A laboratory oven's mains inlet must stay on the base when the rear cover is taken off, and this part holds it there. The base has an upturned rear rim 2 mm thick; measured from the base's underside, the rim's inner face is flat from 4 to 22 mm up. The inlet is centred 57 mm up and bears on the same plane as that inner face, from behind; it needs an opening 27.5 wide × 32 high and has two M3 screws 40 mm apart, level with its centre. Plugging in pushes with about 50 N at the middle of the socket, which lies 5 mm above the inlet's centre. The air is dry and indoor, and 1,200 are needed a year.

The inlet's centre sits 35 mm above the rim's edge and its socket's middle 40 mm, so the part is a small upright plate that works in bending. I make it from 1.5 mm DC01 steel sheet, which welds to the base and is powder-coated with it. At the rim's edge, 50 N × 40 mm on a section 70 × 1.5 gives 76 MPa, well below yield.

The plate is 70 × 80. Its middle lies 12 mm below the inlet's, so that its lower end overlaps the rim by 17 mm for the welds and stays 1 mm clear of the base's bend. The opening is the inlet's own 27.5 × 32, and the screw holes are Ø3.4. Laser cutting gives outline and holes in one pass with no tool, and the piece is small enough to tumble, which takes off the burrs.

CAD program (OpenSCAD, mm):

```openscad
// Inlet plate. Keeps the mains inlet on the base when the back is off
// The origin is the inlet's centre, 57 above the base's underside; y is up, and z = 0 is the face that lies on the rim and takes the inlet

$fn = 96;

INLET_CUT = [27.5, 32];
INLET_PITCH = 40;
INLET_PLATE = [70, 80];
INLET_PLATE_T = 1.5;
INLET_PLATE_DROP = 12;
CLEAR_3 = 3.4;

module rounded_rectangle(size, r) {
    offset(r = r)
        square([size.x - 2 * r, size.y - 2 * r], center = true);
}

linear_extrude(height = INLET_PLATE_T)
    difference() {
        translate([0, -INLET_PLATE_DROP])
            rounded_rectangle(INLET_PLATE, 3);
        rounded_rectangle(INLET_CUT, 1.5);
        for (x = [-INLET_PITCH / 2, INLET_PITCH / 2])
            translate([x, 0])
                circle(d = CLEAR_3);
    }
```
